This part holds a soldering iron upright on a robot's head and gives a wire-guide ring something to turn on. Measured from the iron's axis and in height above the bench: the iron's barrel is 13.96 mm across, its collar rests at 335 mm and its tip is at 205 mm. A bracket 24 mm wide stands 12 mm behind the axis from 300 mm up, with 3.4 mm screw holes on its centreline at 308 and 324 mm. The ring, 33 mm in bore and 8 mm thick, must turn freely and sit anywhere between 279 and 290 mm; a retaining plate below it, at 279 mm, has two 2.4 mm holes 26 mm apart. Hands may knock the tip with 10 N, and the iron is changed from the front. 600 a year.

Everything here is round about one axis, so I turn it from 6061-T6, with collar and bore cut in one chucking so that the ring runs true to the iron. The 14 mm bore is 56 mm long. A 10 N knock 74 mm below it becomes a reaction of only some tens of newtons at its ends.

The collar is 32.9 mm across and 18 mm high, which leaves the ring 0.1 mm of play and room to move up. It also has the width for two M2 threads, 26 mm apart. Above it the body shrinks to 26 mm, and a flat 12 mm from the axis seats on the bracket. The flat starts at 299 mm, just under the bracket's lower edge. Two M3 threads go in from it.

Three M4 set screws grip the barrel through the 6 mm wall, one from the left and two from the front. The bracket covers the back, so no set screw sits there.

The model, in CadQuery:

```python
"""Iron holder."""

import cadquery as cq

PITCH = {2: 0.4, 2.5: 0.45, 3: 0.5, 4: 0.7, 5: 0.8, 6: 1, 8: 1.25}
TAP_DRILL = {2: 1.6, 2.5: 2.05, 3: 2.5, 4: 3.3, 5: 4.2, 6: 5, 8: 6.8}
LEAD_IN = 0.5
HOLDER_D, HOLDER_FLAT, HOLDER_Z, COLLAR_D, COLLAR_TOP, HOLDER_BORE = 26, 12, (279, 335), 33, 297, 14
COLLAR_SCREWS = 26
HOLDER_FLAT_Z, HOLDER_BOLTS, HOLDER_SET_SCREWS = 299, (308, 324), ((180, 319), (225, 330), (315, 330))


def revolved(profile):
    """Turns (radius, z) points about Z."""
    return cq.Workplane("XZ").polyline(profile).close().revolve(360, (0, 0, 0), (0, 1, 0))


def tapped(m, depth):
    """A blind hole has a pitch more thread for the tap's lead, and is drilled two pitches deeper still."""
    thread, drilled, drill = depth + PITCH[m], depth + 3 * PITCH[m], TAP_DRILL[m]
    return revolved([(0, 0), (m / 2, 0), (m / 2, thread), (drill / 2, thread),
                     (drill / 2, drilled), (0, drilled + 0.3 * drill)])


HOLDER_PROFILE = [(HOLDER_BORE / 2, HOLDER_Z[0]), (COLLAR_D / 2 - 0.05 - LEAD_IN, HOLDER_Z[0]), (COLLAR_D / 2 - 0.05, HOLDER_Z[0] + LEAD_IN), (COLLAR_D / 2 - 0.05, COLLAR_TOP - 1), (COLLAR_D / 2 - 1, COLLAR_TOP),
                  (HOLDER_D / 2, COLLAR_TOP), (HOLDER_D / 2, HOLDER_Z[1] - 1), (HOLDER_D / 2 - 1, HOLDER_Z[1]),
                  (HOLDER_BORE / 2 + LEAD_IN, HOLDER_Z[1]), (HOLDER_BORE / 2, HOLDER_Z[1] - LEAD_IN)]

part = revolved(HOLDER_PROFILE)

# The flat and its bolt holes
part = part.cut(
    cq.Workplane("XY", origin=(0, HOLDER_FLAT, HOLDER_FLAT_Z))
    .box(2 * HOLDER_D, HOLDER_D - HOLDER_FLAT, HOLDER_Z[1] - HOLDER_FLAT_Z, centered=(True, False, False))
)
part = part.cut(
    cq.Workplane("XZ", origin=(0, 4, 0))
    .pushPoints([(0, z) for z in HOLDER_BOLTS])
    .circle(3 / 2)
    .extrude(-HOLDER_FLAT)
)

# Set screws, from the outside into the bore
for turn, z in HOLDER_SET_SCREWS:
    part = part.cut(
        cq.Workplane("YZ", origin=(4, 0, z))
        .circle(4 / 2)
        .extrude(HOLDER_D / 2)
        .rotate((0, 0, 0), (0, 0, 1), turn)
    )

# Collar screws, from below
for x in (-COLLAR_SCREWS / 2, COLLAR_SCREWS / 2):
    part = part.cut(tapped(2, 4.5).translate((x, 0, HOLDER_Z[0])))

result = part
```
